- Hand-turned ring that locks a round power connector to its inlet; 10,000 a year.
- Datum: connector face z = 0, z toward the cable; angles counter-clockwise from the cable side, 90° up, ring locked.
- Inlet: 40 mm barrel enters the ring. Its grooves take three lugs, 8.5 mm wide, at 30°, 150° and 270°, reaching in to 19 mm radius, from z = 12.5 to 16. They climb 4 mm in 60° and end in a flat. A mark stands at 180°.
- Connector body: 40 mm shoulder ending at z = 27, 36 mm spigot behind it. Three flats on the shoulder, 18.7 mm from the axis at 30°, 150° and 270°, let the lugs pass as the ring goes on from the cable side. A stop on the spigot, 12° wide and 3 mm long, is centred at 300°. Notches 0.5 mm deep lie at 9° and 171°, and 60° further on for the open position.
- Backshell: 39 mm across, front face at z = 30.5.
- The ring must stay captive, click at both ends and turn without tools.

The ring needs stiff lugs and a spring click, and PA6-GF30 V0 can give both in one straight-pull moulding.

A 3 mm flange runs between shoulder and backshell with 0.5 mm of end play. It pushes the connector in and, turned back, draws it out. A 72° window in the flange meets the 12° stop after 60° either way.

Two pawls are cut free in the same flange, 1.4 mm thick and 9.9 mm long to the nose. Riding out of a 0.5 mm notch strains them 1.5 × 1.4 × 0.5 / 9.9² = 1.1%.

The lugs' backs face the cable, where a straight pull could not reach past the flange. Three windows through it let the mould form them. A ramp at each leading end helps the lug into its groove.

Outside, the ring is 44.5 mm across its 24 grip ribs and has a pointer at 180°.

CAD program (CadQuery, mm):

```python
"""Coupling ring. Here z = 0 is the ring's front face, which lies at z = 11 from the connector face."""

from math import radians, tan
import cadquery as cq

DRAFT = 0.6
WALL = 3
PLAY = 0.15
NOSE_L = 24
SHOULDER_END = NOSE_L + WALL
SHELL_THREAD = 36
RING_D, RING_Z, RING_L, RING_BAND, RING_RIBS, RING_BORE = 44, 11, 24, 5, 24, 40.3
RING_TURN, RING_LUGS, RING_LUG_W, RING_LUG_R, RING_LUG_Z, RING_LUG_L = 60, 3, 8.5, 19, 1.5, 3.5
FLANGE_Z, POINTER_AT = SHOULDER_END + 0.1 - RING_Z, 180  # when locked, a pointer on the ring meets the inlet's mark
DOG_ARC = 12  # a dog of the body stops the ring at both ends of its turn
PAWL_R, PAWL_T, PAWL_ROOT, PAWL_TIP = 18.2, 1.4, -21, 13  # two pawls in the flange, from and to so many degrees
DETENT_AT, DETENT_R, DETENT_H = 9, 1.4, 0.5  # their noses click into the body, open and locked


def lean(length, angle=DRAFT):
    return length * tan(radians(angle))


def spin(points, start=0, end=360):
    """Revolves an outline of (r, z) about z."""
    turned = cq.Workplane("XZ").polyline(points).close().revolve(end - start, (0, 0), (0, 1))
    return turned.rotate((0, 0, 0), (0, 0, 1), start)


def facing_front(z):
    return cq.Plane(origin=(0, 0, z), xDir=(1, 0, 0), normal=(0, 0, -1))


def lug_prisms(outline, inner):
    """An outline of (x, z), drawn outward from that radius at each of the ring's lugs."""
    prism = (
        cq.Workplane("XZ", origin=(0, -inner, 0))
        .polyline([(-x, z) for x, z in reversed(outline)])
        .close()
        .extrude(RING_BORE / 2 + 0.8 - inner)
    )
    prisms = prism
    for i in range(1, RING_LUGS):
        prisms = prisms.union(prism.rotate((0, 0, 0), (0, 0, 1), i * 360 / RING_LUGS))
    return prisms


def lug_windows(inner):
    """The lugs' backs are cored through the flange; each is flat, with a ramp at its leading end."""
    w, back = RING_LUG_W / 2 + 0.1, RING_LUG_Z + RING_LUG_L
    side = w + lean(RING_L - back, 2.1)
    return lug_prisms([(-w, back), (w / 3, back), (w, back - 0.7), (side, RING_L), (-side, RING_L)], inner)


r, bore, hole, rear, w = RING_D / 2, RING_BORE / 2, SHELL_THREAD / 2 + PLAY, FLANGE_Z + WALL, RING_LUG_W / 2
mouth, back, travel = bore + lean(FLANGE_Z), RING_LUG_Z + RING_LUG_L, (RING_TURN + DOG_ARC) / 2

windows = lug_windows(hole - 2)
for start, end in [(PAWL_ROOT, PAWL_TIP + 5), (175 - PAWL_TIP, 180 - PAWL_ROOT), (270 - travel, 270 + travel)]:
    windows = windows.union(
        spin([(hole - 1, FLANGE_Z - 1), (r, FLANGE_Z - 1), (r, RING_L), (hole - 1, RING_L)], start, end)
    )
windows = windows.union(cq.Workplane("XY", origin=(0, 0, rear)).circle(r).extrude(RING_L - rear))
windows = windows.intersect(
    spin([(0, RING_LUG_Z), (mouth, RING_LUG_Z), (mouth + lean(RING_L - RING_LUG_Z), RING_L), (0, RING_L)])
)

nose = (
    cq.Workplane("XY", origin=(0, 0, FLANGE_Z + 0.2))
    .center(SHELL_THREAD / 2 + DETENT_R - DETENT_H, 0)
    .circle(DETENT_R)
    .extrude(WALL - 0.2)
    .rotate((0, 0, 0), (0, 0, 1), DETENT_AT)
    .intersect(cq.Workplane("XY", origin=(0, 0, FLANGE_Z + 0.2)).circle(PAWL_R + PAWL_T / 2).extrude(WALL - 0.2))
)
pawl = nose.union(
    spin(
        [(PAWL_R, FLANGE_Z + 0.2), (PAWL_R + PAWL_T, FLANGE_Z + 0.2), (PAWL_R + PAWL_T, rear), (PAWL_R, rear)],
        start=PAWL_ROOT - 2,
        end=PAWL_TIP,
    )
)
pawls = pawl.union(pawl.mirror("YZ"))

ribs = (
    cq.Workplane(facing_front(RING_L))
    .polarArray(r - 0.35, 0, 360, RING_RIBS)
    .rect(1.2, 1.2)
    .extrude(RING_L - RING_BAND, taper=DRAFT)
)
pointer = (
    cq.Workplane(facing_front(RING_L))
    .polarArray(r, POINTER_AT, 360, 1)
    .rect(2, 3.5)
    .extrude(RING_L - RING_BAND, taper=DRAFT)
)

ring = (
    spin([(mouth, 0), (r - lean(RING_L), 0), (r, RING_L), (hole, RING_L), (hole, FLANGE_Z), (bore, FLANGE_Z)])
    .faces("<Z")
    .edges(cq.selectors.RadiusNthSelector(-1))
    .fillet(0.8)
)
ring = ring.union(
    lug_prisms(
        [(0.3 - w, RING_LUG_Z + 0.7), (-w / 3, RING_LUG_Z), (w - 0.3, RING_LUG_Z), (w, back + 0.2), (-w, back + 0.2)],
        RING_LUG_R,
    )
)
ring = ring.cut(windows).union(pawls).union(ribs).union(pointer)

result = ring
```
